Electrical lines cross a robot tool changer through two facing contact blocks; this is the shell of either one. Datum: mating face z = 0, inward positive; disc axis y = 0, up positive; x = 0 in the middle.

- The opposite shell stands 0.5 mm away.
- Contact insert and circuit board, 3.5 and 1.6 mm thick, lie flush with the mating face, y -82 to -108.8, 28 mm wide with 3.2 mm corners. Two M2 screws hold them, at x ±10.3, y -88.3.
- Behind the board a cable plug, 18 × 5 mm, stands 7.2 mm high at y -99.5, with sixteen wires.
- The cable may leave left or right, through an M12 × 1.5 gland with 7 mm of thread and a 15 mm hexagon. The other side takes a blanking plug.
- Carrier: underside at y -80, leg at z 17.8; M2.5 screws at x ±6.5, y -85.2; a 2.5 mm dowel at x 0, y -82.2, 3 mm long. The shell slides up onto it.

800 a year are needed.

One shell serves both halves if both sides have a cable entry, so I make it symmetrical. It is milled from 6061 bar and anodised.

A rebate 5.1 mm deep takes insert and board together, flush with the face. Behind it a room of 28 × 15 mm goes to z 16. The plug ends at 12.3, so the wires have 3.7 mm beyond it to turn toward the gland, and 1.8 mm of wall remains at the back.

The gland sets the outside. Its 7 mm thread needs a side wall of 7.5, which makes the shell 43 mm wide, and its hexagon fits within the 17.8 mm depth. The upper corners slope in to 30 mm at the top.

In the back, a slot 2.52 mm wide and open at the top lets the shell slide up onto the dowel, which centres it sideways; the carrier's underside sets its height.

The model, in build123d:

```python
"""Contact housing. One housing serves both halves; z = 0 is its mating face."""

import math
from build123d import *

METRIC = {
    2: (0.4, 1.6, 2.3, 3.8, 4.2, 1.5),
    2.5: (0.45, 2.05, 2.8, 4.5, 5, 2),
    3: (0.5, 2.5, 3.4, 5.5, 6, 2.5),
    5: (0.8, 4.2, 5.5, 8.5, 9, 4),
    6: (1, 5, 6.6, 10, 11, 5),
    8: (1.25, 6.8, 9, 13, 13.5, 6),
}
PITCH, CORE, CLEAR, HEAD, SINK, KEY = ({d: row[k] for d, row in METRIC.items()} for k in range(6))
POINT = math.tan(math.radians(31))  # rise of a 118 degree drill point
DISC_EDGE = 0.4
PEG_D = 2.5
PEG_HOLE = 3.5
BOX_W = 43
BOX_T = 17.8
BOX_TOP = -80
BOX_BOTTOM = -110.5
BOX_TOP_W, BOX_SHOULDER, BOX_EDGE, BOX_BEVEL = 30, -89, 0.8, 0.4
ENTRY_D = 12
ENTRY_Y = -99.8
ROOM_W, ROOM_H, ROOM_DEPTH, ROOM_CORNER = 28, 15, 16, 3.2
REBATE_TOP = -82
REBATE_BOTTOM = -108.8
FIELD_Y = -99.5
INSERT_T = 3.5
BOARD_T = 1.6
BOARD_M = 2
BOARD_SCREW_X = 10.3
BOARD_SCREW_Y = -88.3
BOARD_THREAD = 5.8
TAB_M = 2.5
TAB_SCREW_X = 6.5
TAB_SCREW_Y = -85.2
TAB_THREAD = 5.5
PEG_Y, PEG_PLAY = -82.2, 0.02  # the housing slides up onto the carrier's dowel, against the carrier's underside
BOARD_SCREWS = [(s * BOARD_SCREW_X, BOARD_SCREW_Y) for s in (-1, 1)]
TAB_SCREWS = [(s * TAB_SCREW_X, TAB_SCREW_Y) for s in (-1, 1)]
REBATE_DEPTH = INSERT_T + BOARD_T


def underside(points):
    return [Location(p, (180, 0, 0)) for p in points]


def section(*points):
    """Half section of a round piece, as (radius, z)."""
    with BuildSketch(Plane.XZ) as half:
        Polygon(*points, align=None)
    return half.sketch


def hole(*steps, point=True):
    """A stepped hole down from z = 0, as (diameter, depth) from the mouth; it ends in the drill's point, or flat."""
    wall, top = [], 0
    for d, depth in steps:
        wall += [(d / 2, -top), (d / 2, -depth)]
        top = depth
    with BuildPart() as cutter:
        revolve(section((0, 0), *wall, (0, -top - point * POINT * steps[-1][0] / 2)), Axis.Z)
    return cutter.part


def drill_depth(m, thread):
    return round(thread + 2 * PITCH[m], 1)


def tapped(m, thread):
    return hole((m, thread), (CORE[m], drill_depth(m, thread)))


def housing_outline():
    w, t = BOX_W / 2, BOX_TOP_W / 2
    with BuildSketch() as outline:
        Polygon((-w, BOX_BOTTOM), (w, BOX_BOTTOM), (w, BOX_SHOULDER), (t, BOX_TOP), (-t, BOX_TOP), (-w, BOX_SHOULDER), align=None)
        fillet(outline.vertices().group_by(Axis.Y)[0], BOX_EDGE)
    return outline.sketch


def rebate(play=0):
    with BuildSketch() as outline:
        with Locations((0, (REBATE_TOP + REBATE_BOTTOM) / 2)):
            RectangleRounded(ROOM_W - 2 * play, REBATE_TOP - REBATE_BOTTOM - 2 * play, ROOM_CORNER)
    return outline.sketch


def peg_slot():
    with BuildSketch() as outline:
        SlotCenterPoint((0, BOX_TOP), (0, PEG_Y - DISC_EDGE), PEG_D + PEG_PLAY)
    return outline.sketch


with BuildPart() as housing:
    extrude(housing_outline(), amount=BOX_T)
    chamfer(housing.edges().filter_by(Axis.Z, reverse=True), BOX_BEVEL)
    extrude(rebate(), amount=REBATE_DEPTH, mode=Mode.SUBTRACT)
    with BuildSketch():  # room for the wires
        with Locations((0, FIELD_Y)):
            RectangleRounded(ROOM_W, ROOM_H, ROOM_CORNER)
    extrude(amount=ROOM_DEPTH, mode=Mode.SUBTRACT)
    with Locations((0, ENTRY_Y, BOX_T / 2)):
        Cylinder(ENTRY_D / 2, BOX_W, rotation=(0, 90, 0), mode=Mode.SUBTRACT)
    with Locations(*underside([(*p, REBATE_DEPTH) for p in BOARD_SCREWS])):
        add(tapped(BOARD_M, BOARD_THREAD), mode=Mode.SUBTRACT)
    with Locations(*[(*p, BOX_T) for p in TAB_SCREWS]):
        add(tapped(TAB_M, TAB_THREAD), mode=Mode.SUBTRACT)
    extrude(Pos(0, 0, BOX_T) * peg_slot(), amount=-PEG_HOLE, mode=Mode.SUBTRACT)

result = housing.part
```
